- Keeps a motor coil's enamelled wire off the steel of its slot.
- Nine slots in a motor, 12,000 motors a year: 108,000 pieces.
- Slot, measured from the motor's axis: opening 1.3 mm wide at 7.75 mm; 3.2 mm wide at 7.9 mm, behind the tooth tips; flat bottom 5.9 mm wide at 11.6 mm, corner radius 0.45 mm.
- The core is 16.2 mm long. A plastic end plate, 0.8 mm thick and with the same slot shape, lies on each end and must be kept in line with the core.
- Each slot holds one side of each of two neighbouring coils. A needle winds both through the opening, 130 turns of 0.17 mm wire a coil, so 260 wires share the slot and every tenth of a millimetre of it counts.
- The winding runs at an estimated 95 °C on a 24 V supply.

At 24 V the liner guards mainly against scraped enamel, so thin film is enough, and it leaves the slot to the copper. Polyester film of 0.125 mm bears the winding's temperature. It is cut flat on a steel-rule die and folded hot, which suits a piece with one constant section.

The section follows the slot with 0.02 mm of play. Its corners are bent to the slot's own radius, so the film lies against the steel. At each edge a lip turns in under the tooth's tip and runs out to the slot's opening. Without it, the wire would touch bare steel there.

The liner is 17.8 mm long: the core plus both end plates. It therefore covers the sharp edge at each end of the core and keys the plates to the slots while the coils are wound.

CAD program (CadQuery, mm):

```python
"""Slot liner."""

import math
import cadquery as cq

SLOTS = 9
SLOT_PITCH = 360 / SLOTS
LAMINATIONS, LAMINATION_T, VARNISH = 45, 0.35, 0.01
CORE_BORE = 14.6
STACK = LAMINATIONS * (LAMINATION_T + VARNISH)  # gauged to 0.2 by adding or leaving out a sheet
TOOTH_W, TIP_ROOT, TIP_EDGE = 2.4, 8, 7.5
SLOT_OPENING, SLOT_BOTTOM, SLOT_CORNER_R = 1.3, 11.6, 0.45
LINER_T, LINER_PLAY, LINER_LIP_R = 0.125, 0.02, 0.28
INSULATOR_T = 0.8
LINER_LENGTH = STACK + 2 * INSULATOR_T


def slope(degrees):
    return math.tan(math.radians(degrees))


def polar(r, degrees):
    return r * math.cos(math.radians(degrees)), r * math.sin(math.radians(degrees))


def by_tooth(along, aside):
    """A point beside the tooth on the -Y side of the slot that lies on X."""
    x, y = polar(1, -SLOT_PITCH / 2)
    return along * x - aside * y, along * y + aside * x


def slot_corner(inset=0.0):
    """Where a slot's bottom meets its -Y flank."""
    x = SLOT_BOTTOM - inset
    return x, -(x * slope(SLOT_PITCH / 2) - (TOOTH_W / 2 + inset) / math.cos(math.radians(SLOT_PITCH / 2)))


def slot_side():
    """The -Y half of a slot, from inside the bore over the tooth's tip to the bottom."""
    tip = TIP_EDGE * slope(SLOT_PITCH / 2) - SLOT_OPENING / 2 / math.cos(math.radians(SLOT_PITCH / 2))
    return [(CORE_BORE / 2 - 1, -SLOT_OPENING / 2), by_tooth(TIP_EDGE, tip), by_tooth(TIP_ROOT, TOOTH_W / 2), slot_corner()]


def lip_angle():
    """By how much the underside of a tooth's tip turns away from its flank."""
    edge, root, corner = (cq.Vector(*point) for point in slot_side()[1:])
    return math.degrees((edge - root).getAngle(root - corner))


def liner_side(inset):
    """The -Y half of a liner's face: the end of its lip, the lip's root, and the slot's corner."""
    edge = slot_side()[1]
    (x, y), (dx, dy) = edge, by_tooth(*polar(inset, 90 - lip_angle()))
    return [(x + dx, y + dy), by_tooth(TIP_ROOT + inset * slope(lip_angle() / 2), TOOTH_W / 2 + inset), slot_corner(inset)]


# A lip at each edge covers the underside of the tooth's tip, out to the slot's opening
outer, inner = liner_side(LINER_PLAY), liner_side(LINER_PLAY + LINER_T)
faces = [[*side, *[(x, -y) for x, y in side[::-1]]] for side in (outer, inner)]
liner = (
    cq.Workplane("XY")
    .workplane(offset=-LINER_LENGTH / 2)
    .polyline([*faces[0], *faces[1][::-1]])
    .close()
    .extrude(LINER_LENGTH)
)
# The inner bends come first: the outer rounds would cut through a sharp inner corner
for side, inset in ((inner, LINER_PLAY + LINER_T), (outer, LINER_PLAY)):
    for bend, radius in zip(side[1:], (LINER_LIP_R, SLOT_CORNER_R)):
        liner = (
            liner.edges("|Z")
            .filter(lambda e: math.dist((e.Center().x, -abs(e.Center().y)), bend) < 1e-4)
            .fillet(radius - inset)
        )

result = liner
```
